When a storage bed opens, each of its two platforms tilts to 28 degrees with the head end low, and a mattress of up to 50 kg and 250 mm thickness wants to slide off toward the headboard. Something at the middle of each platform's head end must hold it, 1200 a year. It fixes to a 25 mm square steel tube with a 9 mm deck on top; a fixed rail stands 12.5 mm behind the tube when shut, and at full lift the deck's edge lies about 40 mm below that rail, so the stop has to reach well above it. Sleepers must not feel it, and it must not cut the mattress.

A hoop of 8 mm round rod in S355 does this with one bent piece and two welds, and has no edge to cut cloth. It stands behind the tube, so the mattress lies flat and meets it only with its end face. The rod's 8 mm leaves 4.5 to the fixed rail.

The legs are 160 apart, joined at the top by bends of 20 radius, and run down to the tube's underside, which gives a weld the full depth of the tube. The top stands 162 above the deck. That leaves about 100 above the rail when the head end has sunk, and it is still below the top of a 200 or 250 mattress.

The slide force is 50 x 9.81 x sin 28 = 230 N, or 58 N a leg with two hoops and no friction. Even if all of it pushed at the very top, 167 above the tube, a leg would see 58 x 167 / 50 = 194 MPa. CNC bending makes it, and it is coated with the platform.

The part in CadQuery (millimetres):

```python
"""Mattress stop. A hoop behind the head tube. It holds the mattress clear of the headboard, and stands well above the rails when the head end has sunk.
The origin is the middle of the platform's frame, at the height of the tube's centre line; the head tube's centre line lies 955 from it toward +Y, and +Z is up."""

import cadquery as cq

FRAME = 25
FRAME_L = 1910
HOOP_D, HOOP_BEND, HOOP_W, HOOP_TOP = 8, 20, 160, 180  # mattress stop
HOOP_Y = (FRAME_L + FRAME + HOOP_D) / 2

path = (
    cq.Workplane("XZ", origin=(0, HOOP_Y, 0))
    .moveTo(-HOOP_W / 2, -FRAME / 2)
    .lineTo(-HOOP_W / 2, HOOP_TOP - HOOP_BEND)
    .tangentArcPoint((-HOOP_W / 2 + HOOP_BEND, HOOP_TOP), relative=False)
    .lineTo(HOOP_W / 2 - HOOP_BEND, HOOP_TOP)
    .tangentArcPoint((HOOP_W / 2, HOOP_TOP - HOOP_BEND), relative=False)
    .lineTo(HOOP_W / 2, -FRAME / 2)
)
hoop = (
    cq.Workplane("XY", origin=(-HOOP_W / 2, HOOP_Y, -FRAME / 2))
    .circle(HOOP_D / 2)
    .sweep(path)
)

result = hoop
```
